Three cross members tie the two side frames of a tracked carrier together and carry its floor. This piece is half of one, from the vehicle's middle to a side frame, and six of this hand are needed a year. Take the frame's top rail axis as the height datum, 194 mm above the ground. The frame's inner face stands 212 mm from the middle and has a 20.4 x 10.4 mm mortise, 5.2 mm deep, on that axis. It also has two M4 threads: one at rail height, 19 mm to one side, and one 77 mm below the mortise. The floor lies 10 mm above the axis. Its M5 screws, 30 and 150 mm from the middle, reach a 10 mm square, 360 mm long tie bar on the axis that joins both halves. Motor leads pass 150 to 170 mm out, about 20 mm below the axis. Nothing may hang lower than 100 mm below it, for stones. At worst the track pushes up with 90 N, 32 mm outside the frame's face, and sideways with 20 N at the ground. On one piece a jack screw also pushes along the vehicle with 130 N, 8 mm from the frame.

The frame tries to tip about its top rail: (90 N x 32 mm + 20 N x 194 mm) / 77 mm = 88 N at each of the two screws. A straight bar would have only its own height to resist this, so a strut goes down to the lower screw. At 24 degrees it leaves a triangle at least 25 mm high where the leads pass, and its foot ends 82 mm below the axis.

I print it in PETG, flat, with the tab upward, so that bar, strut and tenon all lie along the layers. The bar is 20 x 20 mm. A 10.4 mm channel, open at the side, takes the tie bar after both frames stand in place, and leaves 4.8 mm of wall above and below. The tenon carries the weight and the jack screw's 130 N, under 1 MPa over its 20 x 10 mm, so the screws mainly pull. Tab and foot are 8 mm thick under the screws, and the strut is notched to let the lower screw's head in.

The model, in FreeCAD:

```python
"""Cross arm A. Half of a cross member. x runs out from the middle of the vehicle, y up from the top rail, z through it. The tie bar goes sideways into its open channel."""

import math
import FreeCAD as App
import Part
from FreeCAD import Vector

ROAD_X = 220
END_X = 304
END_RISE = 132
TRUSS_Y = 230
TRUSS_T = 18
BAR = 20
INNER_Y = TRUSS_Y - TRUSS_T
STOCK = 10
STOCK_PLAY = 0.4
LEAD_IN = 0.5
ARM_X, ARM_W, STRUT_ANGLE, STRUT_DROP = 255, 20, 24, 9
FOOT_RISE = END_RISE * (ARM_X - ROAD_X) / (END_X - ROAD_X)
TAB_T, TAB_L, TAB_HOLE, TENON_H, TENON_L, FOOT_NOTCH = 8, 18, 19, 10, 5, 8
TIE_L, TIE_HOLES = 360, (30, 150)
MOUTH = 1
CLEAR = {3: 3.4, 4: 4.5, 5: 5.5}


def block(low, high):
    """A box between two corners."""
    return Part.makeBox(*(b - a for a, b in zip(low, high)), Vector(*low))


def prism(points, direction):
    """A closed outline, extruded."""
    return Part.Face(Part.makePolygon(points + points[:1])).extrude(direction)


foot, half = FOOT_RISE - END_RISE, (STOCK + STOCK_PLAY) / 2
slope, depth = math.tan(math.radians(STRUT_ANGLE)), BAR / math.cos(math.radians(STRUT_ANGLE))
low, run = foot - STRUT_DROP, (-BAR / 2 - foot + STRUT_DROP) / slope
tip = INNER_Y + TENON_L

# bar, strut and tenon in one outline
outline = [
    (0, -BAR / 2),
    (INNER_Y - run, -BAR / 2),
    (INNER_Y - TAB_T, low + TAB_T * slope),
    (INNER_Y, low + TAB_T * slope),
    (INNER_Y, low + depth),
    (INNER_Y - run + depth / slope, -BAR / 2),
    (INNER_Y, -BAR / 2),
    (INNER_Y, -TENON_H / 2),
    (tip - LEAD_IN, -TENON_H / 2),
    (tip, -TENON_H / 2 + LEAD_IN),
    (tip, TENON_H / 2 - LEAD_IN),
    (tip - LEAD_IN, TENON_H / 2),
    (INNER_Y, TENON_H / 2),
    (INNER_Y, BAR / 2),
    (0, BAR / 2),
]
arm = prism([Vector(x, y, 0) for x, y in outline], Vector(0, 0, ARM_W))
tab = block((INNER_Y - TAB_T, -BAR / 2, ARM_W), (INNER_Y, BAR / 2, ARM_W + TAB_L))
arm = arm.fuse(tab).removeSplitter()

cuts = [
    Part.makeCylinder(CLEAR[4] / 2, TAB_T, Vector(INNER_Y - TAB_T, y, z), Vector(1, 0, 0))
    for y, z in ((0, ARM_W / 2 + TAB_HOLE), (foot, ARM_W / 2))
]
cuts.append(block((INNER_Y - TAB_T - 2 * BAR, low, (ARM_W - FOOT_NOTCH) / 2),
                  (INNER_Y - TAB_T, foot + FOOT_NOTCH / 2, ARM_W)))  # room for the screw's head

channel = [
    (-half, -half),
    (half, -half),
    (half, ARM_W / 2 - MOUTH),
    (half + MOUTH, ARM_W / 2),
    (-half - MOUTH, ARM_W / 2),
    (-half, ARM_W / 2 - MOUTH),
]
cuts.append(prism([Vector(0, y, ARM_W / 2 + z) for y, z in channel], Vector(TIE_L / 2 + LEAD_IN, 0, 0)))

for x in TIE_HOLES:
    cuts.append(Part.makeCylinder(CLEAR[5] / 2, BAR, Vector(x, -BAR / 2, ARM_W / 2), Vector(0, 1, 0)))

for tool in cuts:
    arm = arm.cut(tool)

result = arm.removeSplitter()
Part.show(result)
```
